- Gives heat from a flat spreader to forced air in a server card; three stand in line, so 300,000 are needed a year.
- Heat: about 190 W each.
- Air: about 19 l/s along the stack, from 35 °C at the first one. Pressure is scarce: the whole card may lose 1 kPa.
- Below: a nickel-plated copper spreader, 86 mm wide and flat, to which it is soldered.
- Above: a fixed roof 21.2 mm over the spreader, not to be touched.
- Before and behind: clamp springs 7 mm across, in rows 68 mm apart along the airflow.

Between two rows of springs 61 mm is free, so the fins are 59 mm long, with 1 mm to spare at each end. They are 20.7 mm high and stay 0.5 mm under the roof.

I use 54 fins of 0.3 mm aluminium 1050 at 1.6 mm pitch, 85.1 mm across, which just fills the spreader's width. That gives 54 × 2 × 59 × 20.7 mm = 0.13 m². In gaps of 1.3 mm the air takes up roughly 78 W/m²K, so 190 W needs about 18 K, before the fins' own drop. A tighter pitch adds surface, but friction in the gaps rises faster.

Each fin has a flange along its foot and its head that reaches the next fin. The feet form a closed face for solder, and the heads keep air from spilling out over the top. One blank serves all fins, stamped and zipped in line. Nickel, 5 µm thick, lets the aluminium take solder.

The part in CadQuery (millimetres):

```python
"""Fin stack: X along the air, Y up from the spreader, Z across the fins. The locks that zip them are left out."""

import cadquery as cq

FIN_L = 59
FIN_H = 20.7
FIN_T = 0.3
FIN_PITCH = 1.6
FINS = 54

stack_h = (FINS - 1) * FIN_PITCH + FIN_T

# end profile: outer rectangle with one air gap between each pair of fins
stack = (
    cq.Workplane("YZ", origin=(0, FIN_H / 2, stack_h / 2))
    .rect(FIN_H, stack_h)
    .rarray(1, FIN_PITCH, 1, FINS - 1)
    .rect(FIN_H - 2 * FIN_T, FIN_PITCH - FIN_T)
    .extrude(FIN_L)
)

result = stack
```
